A permanent-magnet rotor that turns at up to 4,700 rpm needs a place at each end of its core where the balancing machine can take away up to 20 g mm, without drilling into iron or magnets. The shaft there is 25.04 mm; the core is 42.5 mm across, the magnets on it reach 48.5 mm, and the winding's insulator around them has a 50.7 mm bore. Both ends together make 40,000 places a year.

The ring is metal to be drilled away, so it should be dense, and it must not be magnetic, because steel against the magnets' ends would short part of their flux. Brass C360 meets both and turns quickly from tube.

The ring is 3 mm thick. Four flat-bottomed 5 mm holes, 2 mm deep and side by side at a radius of 19.5 mm, take away about 25 g mm; in aluminium the same holes would give 8. They need a flat-ended cutter: the point of a common 118 degree drill would reach 1.5 mm deeper, through the ring and into the core.

The outside is 48 mm. That covers the core and nearly all of the magnets' ends, and leaves 1.35 mm to the insulator. The 25 mm bore is a press fit, 0.04 mm tight, so the ring needs no screw that would itself upset the balance. All edges have 0.5 mm chamfers, and either face can go first onto the shaft.

The part in CadQuery (millimetres):

```python
"""Balance ring. Closes the core; the balancing machine drills it as each rotor needs."""

import cadquery as cq

LEAD_IN = 0.5
CORE_BORE = 25
BALANCE_D, BALANCE_T = 48, 3

ring = (
    cq.Workplane("XY")
    .circle(BALANCE_D / 2)
    .circle(CORE_BORE / 2)
    .extrude(BALANCE_T)
    .faces("<Z or >Z")
    .edges()
    .chamfer(LEAD_IN)
)

result = ring
```
